This is the outer shell of a mixing cartridge, 30,000 a year. It holds the works together and limits the lever's swing. Heights are from the floor of its 35 mm pocket; x runs left to right.

- Base: 31.9 mm across, 2.9 mm thick, on the floor. Four keys, 6 mm wide, reach 34.7 mm across at 45 degrees to x. Two barbs on x, 4 mm wide, reach 32.7 mm across between 1.5 and 2.9 mm.
- Discs of up to 31 mm stand above it.
- Holder: a 31 mm flange with its top at 19.5 mm, then a 23 mm barrel. Two lugs on x, 20 degrees wide, reach 30.6 mm across and 22.5 mm high. It turns 47 degrees either way and must stop there.
- A nut presses down at 23 mm, outside 29 mm diameter; inside that it is recessed 0.8 mm.

A hand on the lever gives 8.6 N·m, turning or tilting the holder. Water is up to 80 °C.

Everything enters from below, so the case is a cup with its roof on top, injection moulded in acetal. Acetal runs against the turning holder without grease and springs over the barbs.

The outside is 34.8 mm at the bottom with a 32 mm bore, a wall of 1.4 mm. Both taper slightly toward the roof for release. The roof is 3.5 mm thick, because its hole is the holder's bearing.

Two notches of 114 degrees in that hole give the 20 degree lugs their 47 degrees either way. At 8.6 N·m each lug presses on its notch end with about 320 N over 3.7 x 3 mm, or 29 MPa. The lands left between the notches, front and back, hold the flange down when the lever is forced up or down.

Four notches through the full wall take the base's keys, and two windows take the barbs; the windows need slides in the mould. The gate goes on the roof, where its stub stands in the nut's recess.

The part in CadQuery (millimetres):

```python
"""Cartridge case."""

import math

import cadquery as cq

SWING = 47
SNUG, HOLDER_PLAY = 0.05, 0.15  # play on each side of a key; in the holder's bearing
CASE_D, CASE_BORE, CASE_H, CASE_ROOF = 34.8, 32, 23, 3.5
BASE_T = 2.9
BARB_W = 4
BARB_Z = 1.5
KEYS, KEY_W = (4, 45), 6  # count and first angle of the keys that lock the case to its base
HOLDER_D = 23
STOP_ANGLE = 20


def polar(r, angle):
    return r * math.cos(math.radians(angle)), r * math.sin(math.radians(angle))


case = (
    cq.Workplane("XZ")
    .polyline([
        (0, CASE_H - CASE_ROOF),
        (CASE_BORE / 2 - 0.2, CASE_H - CASE_ROOF),
        (CASE_BORE / 2, 0),
        (CASE_D / 2, 0),
        (CASE_D / 2 - 0.25, CASE_H),
        (0, CASE_H),
    ])
    .close()
    .revolve(360, (0, 0, 0), (0, 1, 0))
)

# the ends of the side notches stop the swing; the lands between them take the lever's tilt
bearing_r, notch_r = (HOLDER_D + HOLDER_PLAY) / 2, CASE_BORE / 2 - 0.2
end = SWING + STOP_ANGLE / 2
opening = (
    cq.Workplane("XY", origin=(0, 0, CASE_H - CASE_ROOF))
    .moveTo(*polar(notch_r, -end))
    .threePointArc(polar(notch_r, 0), polar(notch_r, end))
    .lineTo(*polar(bearing_r, end))
    .threePointArc(polar(bearing_r, 90), polar(bearing_r, 180 - end))
    .lineTo(*polar(notch_r, 180 - end))
    .threePointArc(polar(notch_r, 180), polar(notch_r, 180 + end))
    .lineTo(*polar(bearing_r, 180 + end))
    .threePointArc(polar(bearing_r, 270), polar(bearing_r, -end))
    .close()
    .extrude(CASE_ROOF, taper=0.7)
)
case = case.cut(opening)

barb_slot = cq.Workplane("XY", origin=(0, 0, BARB_Z + 1)).box(CASE_D + 2, BARB_W + 0.4, 2)
case = case.cut(barb_slot)

key_slots = (
    cq.Workplane("XY")
    .polarArray(CASE_D / 2, KEYS[1], 360, KEYS[0])
    .box(KEY_W, KEY_W + 2 * SNUG, BASE_T + 0.1, centered=(True, True, False))
)
case = case.cut(key_slots)

result = case
```
